A glass code disc, 22 mm outside, 10 mm bore and 1 mm thick, must turn with a motor shaft at up to 5,000 rpm and run true to 0.003 mm. Design the hub that carries it. Heights are from the outer face of the rear bearing. The shaft's end is 5.98 mm thick, stands 4 mm out of the bearing and has an M3 thread in its centre. The hub must also press on the bearing's inner ring, 6 mm bore and 10.2 mm outside, to hold it on the shaft. The disc's upper face belongs at 6.55 mm. A fixed plate with a 10 mm hole lies between 3.35 and 4.35 mm. The disc is nudged into place under a camera, then bonded. Yearly need: 100,000.

No turned fit centres a disc to 0.003 mm, so the hub only has to hold the disc square and leave it room to be moved. Its pilot is 9.8 mm in the disc's 10 mm bore, which gives 0.1 mm all round for the nudging. A 16 mm flange, 0.8 mm thick, supports the disc and offers about 120 mm² for the glue.

Below the flange an 8.6 mm sleeve passes the fixed plate's hole with 0.7 mm to spare and lands on the bearing's inner ring. Its 6 mm bore is 4.5 mm deep and the shaft's end only 4 mm long, so the screw pulls the sleeve onto the ring before the shaft can bottom. The head bears on 2 mm of metal round a 3.4 mm hole.

I turn it from brass bar, which cuts cleanly and quickly: bore and sleeve first, then the disc's seat while held on that sleeve, so that the seat runs square.

The model, in CadQuery:

```python
"""Encoder hub. Its screw draws it against the rear bearing's inner ring, and that against the shaft's shoulder."""

import cadquery as cq

LEAD_IN = 0.3
REAR_BEARING = (6, 19, 6, 10.2)  # 626; it takes the thrust and the preload
CLEAR_M3 = 3.4
HUB_D, HUB_BORE_L, HUB_FLANGE_D, HUB_FLANGE_AT, HUB_FLANGE_T = 8.6, 4.5, 16, 4.75, 0.8
DISC = (10, 22, 1)
DISC_PLAY = 0.2
HUB_L = HUB_FLANGE_AT + HUB_FLANGE_T + DISC[2]


def half_section(*points):
    """A closed outline of (diameter, z) points, to be revolved about Z."""
    return cq.Workplane("XZ").polyline([(d / 2, z) for d, z in points]).close()


seat, pilot = HUB_FLANGE_AT + HUB_FLANGE_T, DISC[0] - DISC_PLAY
hub = half_section(
    (REAR_BEARING[0] + 2 * LEAD_IN, 0),
    (HUB_D, 0),
    (HUB_D, HUB_FLANGE_AT),
    (HUB_FLANGE_D, HUB_FLANGE_AT),
    (HUB_FLANGE_D, seat),
    (pilot, seat),
    (pilot, HUB_L - LEAD_IN),
    (pilot - 2 * LEAD_IN, HUB_L),
    (CLEAR_M3, HUB_L),
    (CLEAR_M3, HUB_BORE_L),
    (REAR_BEARING[0], HUB_BORE_L),
    (REAR_BEARING[0], LEAD_IN),
).revolve(360, (0, 0, 0), (0, 1, 0))

result = hub
```
